- Presses on the floor of a tool holder to lock it on a dovetail, without marking it.
- Datum: the dovetail's face.
- Piston behind it: flat end 11.4 across with an M5 hole. The end lies 5.5 behind the face at rest, 5.2 in the released position and 3.3 at full stroke.
- When released, the pad must lie below the face so that holders slide past. At full stroke it must stand at least 1.56 proud.
- It moves in a pocket 20.9 wide and 30.4 high, its floor 5.7 behind the face, with R5.2 corners, which should keep it from turning.
- Screw: M5 × 10, head 8.5 across and 3.5 high, clear of the holder.
- Push 2.7 kN, at worst 7.3.
- Swarf and coolant; 6,000 a year.

Thickness is the size that matters. To stand 1.56 proud the pad needs at least 4.9 mm, and to stay below the face when released it may have at most 5.2. I make it 5 and grind it, after hardening, since it rubs on holders and swarf. It is milled from 42CrMo4 flat bar.

The outline of 20.5 × 30 with R5 corners leaves 0.2 mm all round in the pocket, so the pocket stops it turning. About 470 mm² touch the holder, and even 7.3 kN is then only 16 MPa, too little to mark it.

The screw's head sits in a counterbore 10 across and 3.8 deep, 0.3 below the front. That leaves a web of just 1.2 mm under the head. But the piston's end is wider than the counterbore, so part of the push goes straight into the full thickness around it. A 0.5 fillet in the counterbore's corner eases the web, and the front edges have 0.5 chamfers so that a holder does not catch.

The part in FreeCAD (millimetres):

```python
"""Pad, from its back on the piston's end (z = 0, not the dovetail's face); z points out to the holder, y up."""

import FreeCAD as App
import Part
from FreeCAD import Vector

EDGE, BREAK = 0.5, 0.25  # usual chamfer, and broken edge
UNDERCUT_R = 0.5
PAD_W, PAD_H, PAD_R = 20.5, 30, 5
PAD_T = 5
PAD_HOLE, PAD_CBORE, PAD_CBORE_DEPTH = 5.3, 10, 3.8  # ISO 273 fine, hole and depth


def circles(shape, radius, z):
    """The circular edges of this radius at height z."""
    return [
        e for e in shape.Edges
        if isinstance(e.Curve, Part.Circle)
        and abs(e.Curve.Radius - radius) < 1e-4
        and abs(e.CenterOfMass.z - z) < 1e-4
    ]


pad = Part.makeBox(PAD_W, PAD_H, PAD_T, Vector(-PAD_W / 2, -PAD_H / 2, 0))
pad = pad.makeFillet(PAD_R, [e for e in pad.Edges if e.BoundBox.ZLength > PAD_T / 2])
pad = pad.makeChamfer(EDGE, [e for e in pad.Edges if e.CenterOfMass.z > PAD_T - 1e-4])

floor = PAD_T - PAD_CBORE_DEPTH
pad = pad.cut(Part.makeCylinder(PAD_HOLE / 2, PAD_T))
pad = pad.cut(Part.makeCylinder(PAD_CBORE / 2, PAD_CBORE_DEPTH, Vector(0, 0, floor)))
pad = pad.makeFillet(UNDERCUT_R, circles(pad, PAD_CBORE / 2, floor))
pad = pad.makeChamfer(BREAK, circles(pad, PAD_HOLE / 2, floor))  # clears the fillet under the screw's head

result = pad
Part.show(result)
```
